When a counter wheel completes a turn, a small pinion inside the drums must move the next wheel by one digit, and hold it still the rest of the time.

Heights are from the web of the lower wheel; radii are from the wheels' common axis.
- Pin: fixed, 1.15 mm in diameter, at radius 4.2 mm. A fixed plate closes the space at height 3.1 mm.
- Lower wheel, 0 to 0.9 mm: locking ring, inner radius 5.9 mm, with one notch 1 mm wide.
- Lower wheel, 0.9 to 2.1 mm: two teeth reaching in to radius 5.9 mm, with a 1 mm gap between them; elsewhere the wall is at 6.7 mm.
- Upper wheel, from 2.2 mm: 20 tooth gaps, 1 mm wide, from radius 5.7 to 6.7 mm. One digit is two gaps.

Torque is negligible, running is dry, and jamming is the main fear. Each counter has three: 6,000 a year.

Six leaves suit the job: a carry of two leaves is a third of a turn, and it moves the upper wheel by two gaps. The leaves are 0.7 mm wide with round ends and reach 2.35 mm. That puts their tips at radius 6.55 mm, just inside the 6.7 mm wall.

To lock, every other leaf is long. Between carries, two long leaves face the ring with about 0.07 mm of clearance, and the pinion cannot turn. The short leaf between them points straight at the ring, so it must stay above it. It starts 1.1 mm up the pinion. Even with the long leaves resting on the web, it clears the 0.9 mm ring by 0.2 mm and cannot slide in and jam.

The length of 2.9 mm leaves 0.2 mm of play below the plate. The hub is 2.5 mm with a 1.3 mm bore. It is moulded in PA6 in one piece, with the leaves along the pull.

The part in CadQuery (millimetres):

```python
"""Carry pinion. Every other leaf is long: it locks in the lower wheel's ring, and ends on its web, so the short leaves stay clear of the ring."""

import cadquery as cq

PLAY = 0.2
LOCK_W = 0.9
LEAVES = 6
LEAF_R = 2
LEAF_W = 0.7
PINION_L, PINION_HUB, PINION_BORE = 2.9, 2.5, 1.3

pinion = cq.Workplane("XY").circle(PINION_HUB / 2).extrude(PINION_L)
for i in range(LEAVES):
    start = 0 if i % 2 else LOCK_W + PLAY
    leaf = (
        cq.Workplane("XY", origin=(0, 0, start))
        .center(LEAF_R / 2, 0)
        .slot2D(LEAF_R + LEAF_W, LEAF_W)
        .extrude(PINION_L - start)
    )
    pinion = pinion.union(leaf.rotate((0, 0, 0), (0, 0, 1), i * 360 / LEAVES))
pinion = pinion.cut(cq.Workplane("XY").circle(PINION_BORE / 2).extrude(PINION_L))

result = pinion
```
